The rear of a server cabinet closes with two door leaves. This is the outer sheet of the leaf that shuts first; the gear's warm air leaves through it. Sizes run from the hinge-side edge, from mid-height and inward from the outer face.

- The leaves meet at 298, with a 3 mm gap shared between them. The frame leaves 1919 of height.
- Hinges at 616 above and below mid-height; each needs the hinge-side edge open for 70 up and down.
- A stiffening angle is welded inside the hinge side: its wall stands at 41, its flange lies from 20 to 22 in.
- A lap strip is welded inside the free edge; its flange starts 20.8 in.
- Passes 154 l/s at under 1 m/s. No hole in its face lets a 12.5 mm ball through.
- Indoors, painted. 30,000 a year.

Air decides the face: 0.154 m³/s at 1 m/s needs at least 0.154 m² of holes. Hexagons pack closely, so I use 10 mm across flats, which stops the ball. They stand in 162 staggered rows of 20 and 19, at 11.6 × 11.7 mm. That makes 3159 × 86.6 mm² = 0.274 m², and 0.56 m/s.

The field stays inside solid borders, 44 mm on the hinge side, past the angle's wall, and 20.5 mm at the free edge.

The sheet is 1.2 mm DC01, 296.5 × 1910 mm. A cluster tool on the turret punches many holes a stroke, then the brake folds all four edges inward into a shallow pan. The hinge-side fold is 20 deep and the free one 19.6, so that the angle and the strip lie over them. The folds stop short of the corners. Two windows, 140 high, open the hinge edge. It is coated after the leaf is welded.

The part in CadQuery (millimetres):

```python
"""Passive skin: the outer sheet of the leaf that shuts first.

x = 0 is the line where the leaves meet, and the hinge-side edge is at x = -298.
y grows inward, from the outer face at y = -28. z grows upward from mid-height.
"""

import math
import cadquery as cq

THIN = 1.2
DOOR_H = 1910
DOOR_X = 298
DOOR_IN = -6
DOOR_OUT = -28
HINGE_STILE_T = 2
MESH_AF, MESH_PITCH, MESH_ROW, MESH_ROWS = 10, 11.6, 11.7, 162
PASSIVE_MESH = (-138, 20)
MEET_X = 1.5
HINGE_DZ = 616
HINGE_WINDOW = 70


def block(xs, ys, zs):
    size = [abs(b - a) for a, b in (xs, ys, zs)]
    return cq.Workplane(origin=(sum(xs) / 2, sum(ys) / 2, sum(zs) / 2)).box(*size)


def row(count, pitch, middle=0):
    return [middle + (k - (count - 1) / 2) * pitch for k in range(count)]


def mesh_rows(field):
    """(z, [x of each hole]) for the staggered rows of a perforated field."""
    middle, count = field
    return [(z, row(count - k % 2, MESH_PITCH, middle)) for k, z in enumerate(row(MESH_ROWS, MESH_ROW))]


def perforated(blank, field, y, t):
    """The blank with its field of hexagons: a long and a short row, patterned up the door."""
    (middle, count), rows, strips = field, mesh_rows(field), []
    width = count * MESH_PITCH
    plane = cq.Plane(origin=(0, y, 0), xDir=(0, 0, 1), normal=(0, 1, 0))
    for _, holes in rows[:2]:
        strip = (
            cq.Workplane(plane)
            .pushPoints([(0, middle)])
            .rect(MESH_ROW, width)
            .pushPoints([(0, x) for x in holes])
            .polygon(6, MESH_AF / math.cos(math.pi / 6))
            .extrude(t)
        )
        strips.append(strip.val())
    height = MESH_ROWS * MESH_ROW
    border = blank.cut(
        block((middle - width / 2, middle + width / 2), (y - 3, y + 3), (-height / 2, height / 2))
    )
    mesh = [strips[k % 2].translate(cq.Vector(0, 0, z)) for k, (z, _) in enumerate(rows)]
    return cq.Workplane(obj=border.val().fuse(*mesh, glue=True))


def hinge_windows(skin, hand, t):
    for z in row(2, 2 * HINGE_DZ):
        skin = skin.cut(
            block(
                (hand * DOOR_X, hand * (DOOR_X - 2 * t - 0.6)),
                (DOOR_OUT, DOOR_IN),
                (z - HINGE_WINDOW, z + HINGE_WINDOW),
            )
        )
    return skin


def rear_pan(xs):
    """Two folded channels sharing the back sheet; bends have inner radius THIN."""
    z = DOOR_H / 2
    ys = (DOOR_OUT, DOOR_IN - HINGE_STILE_T)
    inside = (DOOR_OUT + THIN, DOOR_IN)

    zs = (2 * THIN - z, z - 2 * THIN)
    sides = (
        block(xs, ys, zs)
        .edges("|Z and <Y")
        .fillet(2 * THIN)
        .cut(block((xs[0] + THIN, xs[1] - THIN), inside, zs).edges("|Z and <Y").fillet(THIN))
        .cut(block((xs[1] - 2 * THIN, xs[1]), (DOOR_IN - 2 * THIN, DOOR_IN), zs))
    )

    span = (xs[0] + 3 * THIN, xs[1] - 3 * THIN)
    ends = (
        block(span, ys, (-z, z))
        .edges("|X and <Y")
        .fillet(2 * THIN)
        .cut(block(span, inside, (THIN - z, z - THIN)).edges("|X and <Y").fillet(THIN))
    )
    return sides.union(ends)


def passive_blank():
    return hinge_windows(rear_pan((-DOOR_X, -MEET_X)), -1, THIN)


result = perforated(passive_blank(), PASSIVE_MESH, DOOR_OUT, THIN)
```
